In each pole of a 600 V circuit breaker, a pair of identical tips touches before the main contacts and parts after them, so that the arc of up to 50 kA burns here. One sits on a fixed copper seat, flat over 20 wide x 21 high, the other on a swinging copper arm whose seat is 16 wide x 24 high; they meet face to face, pressed by a spring with about 80 N at first touch. While they wipe, the arm leans from about 15° one way to 15° the other, about an axis across its width. Three poles need six tips, or 3600 a year.

The tip has to survive the arc and still carry the fault until the circuit is broken. Tungsten-copper does both: the tungsten resists melting and the copper conducts. It is pressed and sintered to shape, as it would be slow to machine, and brazed to its seat.

It is 16 x 16, the full width of the arm, and 3 thick. Its face is crowned by 1.2 over the 16 height, a radius of about 27, which slopes 17° at the edges. The arm leans 15°, so the contact rolls along the crown and doesn't run onto a sharp edge.

A groove 2 wide parts the crown into two ridges, each 7 wide. Repulsion at a contact spot grows with the square of its current, so two spots with half the current each push back half as hard as one. The groove runs out at both ends and has no undercut, so the punch can form it.

The part in CadQuery (millimetres):

```python
"""Arcing tip."""

import cadquery as cq

TIP_GROOVE = (2, 0.2)
TIP_T = 3
ARC_W = 16


def contact_tip(width, height, crown):
    """Its back lies on y = 0 and it faces +y."""
    sides = (
        cq.Workplane("YZ")
        .moveTo(TIP_T - crown, height / 2)
        .lineTo(0, height / 2)
        .lineTo(0, -height / 2)
        .lineTo(TIP_T - crown, -height / 2)
    )
    if crown:
        sides = sides.threePointArc((TIP_T, 0), (TIP_T - crown, height / 2))
    return sides.close().extrude(width / 2, both=True)


width = ARC_W
height = 16
crown = 1.2

groove, deep = TIP_GROOVE
groove_cutter = (
    cq.Workplane("XY")
    .box(groove, crown + deep + 1, height + 2, centered=(True, False, True))
    .translate((0, TIP_T - crown - deep, 0))
)

result = contact_tip(width, height, crown).cut(groove_cutter)
```
